- Last stop for the shoulder of a robot arm. If control fails, a cast lug on the arm runs into it at full speed.
- Energy to absorb: about 440 J. Force on the castings: no more than 40 kN.
- It stands on a flat milled seat with one M6 thread in its middle, 133 mm from the shoulder's axis. Centred on the thread, the seat takes at most 35 mm along the radius and 28 mm along the axis.
- At the end of normal travel the lug is about 55 mm from the seat.
- The lug's aluminium must never meet the screw.
- Renewed after a crash, with hand tools.
- 1,000 a year, two in each robot.

440 J at no more than 40 kN needs a long, soft stroke. If the force rises evenly to 35 kN, the stroke is 2 × 440 / 35 ≈ 25 mm. A polyurethane block can be squeezed to about half, so it must be 50 mm long, which still leaves the lug free in normal travel.

The section is 35 × 28 mm and just fits the seat, so neither side may be sawn over size. The counterbore leaves 885 mm² of it. At 35 kN that carries some 40 MPa, so I take a hard grade, about 95 Shore A.

One M6 holds it. The crash presses the pad onto its seat, so the screw carries none of it. Its head lies deep in an 11 mm counterbore, on 12 mm of material. The head's top is then 18 mm above the seat, below the 25 mm that remains when the pad is fully squeezed.

A plain block needs no mould: it is sawn from bar and bored.

The model, in CadQuery:

```python
"""Stop pad."""

import cadquery as cq

CLEAR = {3: 3.4, 4: 4.5, 5: 5.5, 6: 6.6, 8: 9, 10: 11}
COUNTERBORE = {3: 6.5, 4: 8, 5: 10, 6: 11, 8: 15}

J2_PAD = (35, 28, 50)
J2_PAD_FOOT = 12

pad = (
    cq.Workplane("XY")
    .box(*J2_PAD, centered=(True, True, False))
    .faces(">Z")
    .workplane()
    .cboreHole(CLEAR[6], COUNTERBORE[6], J2_PAD[2] - J2_PAD_FOOT)
)

result = pad
```
